One of these stands at each side of a fold-up operator's floor on a log crane and joins it to its hinge. With the 20 mm hinge pin as origin, the floor sheet lies from 168 to 608 mm out. Its top is 5 mm above the pin, and its folded rim is 36 mm deep. On the other side of the pin a fixed rail, with its underside 65 mm up, spans from 35 to 75 mm back; the lowered floor must come to rest against it. A person of 1,200 N may stand on the outer corner, over one arm. The shop needs 240 a year.

The piece is a lever: the load hangs far out on one side and the rail stops a short tail on the other. I cut it in one from 8 mm S355 plate, so that floor edge, hinge and stop cannot shift against each other.

Along the floor it is 36 mm deep, like the sheet's rim, and is welded to it. The critical place is where the sheet begins, 168 mm from the pin. There 1,200 N on 440 mm makes 528 Nm, and the 36 mm height gives about 305 MPa, below the steel's 355. From there the arm deepens to 41 mm toward the pin, as the moment grows. Round the 20.3 mm hinge hole the eye has a 30 mm radius. The tail rises to a flat, 26 mm long and 65 mm above the pin, that meets the rail squarely.

The model, in OpenSCAD:

```openscad
// Floor arm.

$fn = 180;

eps = 0.01;

SLIP = 0.3;  // the hinge hole is this much over its pin
HINGE_PIN = 20;
DECK_T = 8;
HINGE_HOLE = HINGE_PIN + SLIP;
HINGE_R = 30;  // the arm's rounding about the hinge

// from the hinge
FLOOR_FROM = -608;
FLOOR_TO = -168;
FLOOR_TOP = 5;
FLOOR_H = 36;

// corners [x, y] or [x, y, fillet], listed anticlockwise
BEFORE_HINGE = [-80, -18, 80];
AFTER_HINGE = [68, 35, 15];
FLOOR_ARM = concat(
    [[FLOOR_FROM, FLOOR_TOP - FLOOR_H], [-165, FLOOR_TOP - FLOOR_H, 60], BEFORE_HINGE],
    arc([0, 0], HINGE_R, touch(BEFORE_HINGE, HINGE_R, 1), touch(AFTER_HINGE, HINGE_R, -1)),
    [AFTER_HINGE, [68, 65], [42, 65], [12, 28, 30], [-70, 24, 100],
     [FLOOR_TO, FLOOR_TOP], [FLOOR_FROM, FLOOR_TOP]]
);

function polar(r, angle) = r * [cos(angle), sin(angle)];

function heading(a, b) = atan2(b.y - a.y, b.x - a.x);

// Angle at which a line from p touches a circle about the origin.
function touch(p, r, side) = atan2(p.y, p.x) + side * acos(r / norm([p.x, p.y]));

function arc(centre, r, from, to) =
    let (steps = max(1, ceil(abs(to - from) * $fn / 360)))
    [for (i = [0 : steps]) centre + polar(r, from + (to - from) * i / steps)];

// The points that round corner b, between its neighbours a and c.
function fillet(a, b, c) =
    let (
        before = heading(a, b),
        swing = (heading(b, c) - before + 540) % 360 - 180,
        side = sign(swing),
        back = b[2] * tan(abs(swing) / 2),
        centre = [b.x, b.y] - polar(back, before) + polar(b[2], before + side * 90),
        from = before - side * 90
    )
    arc(centre, b[2], from, from + swing);

function outline(nodes) =
    let (n = len(nodes))
    [for (i = [0 : n - 1])
        each len(nodes[i]) == 3
            ? fillet(nodes[(i + n - 1) % n], nodes[i], nodes[(i + 1) % n])
            : [nodes[i]]];

// Through hole along Z.
module hole(d) {
    translate([0, 0, -eps])
        cylinder(d = d, h = DECK_T + 2 * eps);
}

difference() {
    linear_extrude(DECK_T)
        polygon(outline(FLOOR_ARM));
    hole(HINGE_HOLE);
}
```
